A drone's hollow plastic arm root has to be joined to a milled frame socket, and this piece does it, with hose and cables running through it. From the socket's mouth, the socket is 42 mm wide, 34 high and 24 deep with 5.5 mm corners, crossed by two vertical M4 bolts 14 mm in and 13 to each side, and by two M3 screws from above, 5 mm in and 16 to each side; on its floor lies a rubber flange 32 mm wide, from 9 below to 10 above the axis. Outward, the root's bore narrows from 42.05 × 34.05 mm at 22 mm to 41.2 × 33.2 at 66, and two M5 screws come up from below at 12 and 56 mm; full thrust is 195 N at 515 mm, in wet chemical drift, and 1,200 are needed a year.

The piece carries 195 N × 0.515 m = 100 N m and must stay open for the cables. A hollow 6063-T6 extrusion gives the passage and a screw rib over the whole 90 mm length; only the outside is milled.

The first land, 41.94 × 33.94 mm, leaves 0.06 mm of play in the socket. From 22 mm outward it steps down to 41.1 × 33.1, which enters the root's tapered bore and leaves a gap for adhesive. With 66 mm inside the root, the pressure on the plastic is about 6 × 100,000 / (41 × 66²) = 3.4 MPa.

The passage is 38 × 28 mm. At the socket's mouth the remaining section bends at under 30 MPa. A rib 3.5 mm high on its floor thickens the wall to 6 mm for the M5 threads, and its top stays 1.5 mm below the rubber flange. Both ends are chamfered 0.5 mm to lead in.

The model, in build123d:

```python
"""Root plug. Milled to a close fit in the frame; bonded and screwed in the root, which it loads with 3.4 MPa at full thrust."""

from build123d import *

CLEAR = {2.5: 2.9, 3: 3.4, 4: 4.5, 5: 5.5, 6: 6.6}
LEAD_IN = 0.5
SOCKET_W = 42
SOCKET_H = 34
SOCKET_DEPTH = 24
ROOT_BOLTS, SEAT_SCREWS = [(-14, -13), (-14, 13)], [(-5, -16), (-5, 16)]
PLUG_PLAY, PLUG_STEP, PLUG_LAP = 0.03, 22, 66  # the plug reaches two of its depths into the root
PLUG_LANDS = [(-SOCKET_DEPTH, PLUG_STEP, SOCKET_W - 2 * PLUG_PLAY, SOCKET_H - 2 * PLUG_PLAY, 6), (PLUG_STEP, PLUG_LAP, 41.1, 33.1, 8)]  # from, to, width, height, corner
PLUG_ROOM, PLUG_RIB = (38, 28), (12, 3.5)  # width and height; the rib on its floor takes the root's screws
ROOT_SCREWS = [(12, 0), (56, 0)]
ADD = Mode.ADD
CUT = Mode.SUBTRACT
LOW = (Align.CENTER, Align.CENTER, Align.MIN)
ACROSS = Plane.YZ  # u = y, v = z, along +x


def both(points):
    """Half an outline at x >= 0 and its mirror image."""
    return [*points, *[(-p[0], *p[1:]) for p in reversed(points) if p[0]]]


def outline(points):
    """A sketch through corners (u, v) or (u, v, radius)."""
    with BuildSketch(mode=Mode.PRIVATE) as sketch:
        area = sum(a[0] * b[1] - a[1] * b[0] for a, b in zip(points, [*points[1:], points[0]]))
        Polygon(*[p[:2] for p in points][::1 if area > 0 else -1], align=None)
        for u, v, *radius in points:
            if radius and radius[0]:
                fillet(sketch.vertices().sort_by_distance((u, v, 0))[0], radius[0])
    return sketch.sketch.face()


def prism(shape, w0, w1, on=Plane.XY, mode=ADD):
    """Extrudes an outline or a sketch from w0 to w1 along the plane's normal."""
    face = outline(shape) if isinstance(shape, list) else shape
    extrude(on.offset(w0) * face, w1 - w0, dir=on.z_dir, mode=mode)


def discs(d, w0, w1, at=((0, 0),), on=Plane.XY, mode=ADD):
    with Locations(on.offset(min(w0, w1))), Locations(*at):
        Cylinder(d / 2, abs(w1 - w0), align=LOW, mode=mode)


def holes(d, w0, w1, at=((0, 0),), on=Plane.XY):
    discs(d, w0, w1, at, on, CUT)


def rounded(width, height, r):
    return outline([(u, v, r) for u, v in both([(width / 2, -height / 2), (width / 2, height / 2)])])


def plug_room():
    (w, h), (rib_w, rib_h) = PLUG_ROOM, PLUG_RIB
    return outline(both([(rib_w / 2 - 1, rib_h - h / 2, 1.5), (rib_w / 2 + 1, -h / 2, 1.5), (w / 2, -h / 2, 6), (w / 2, h / 2, 6)]))


with BuildPart() as plug:
    for x0, x1, *size in PLUG_LANDS:
        prism(rounded(*size), x0, x1, ACROSS)
    for end in (0, -1):
        chamfer(edges().group_by(Axis.X)[end], LEAD_IN)
    prism(plug_room(), -SOCKET_DEPTH, PLUG_LAP, ACROSS, CUT)
    holes(CLEAR[4], -SOCKET_H, SOCKET_H, ROOT_BOLTS)
    holes(3, 0, SOCKET_H, SEAT_SCREWS)
    holes(5, -SOCKET_H, 0, ROOT_SCREWS)

result = plug.part
```
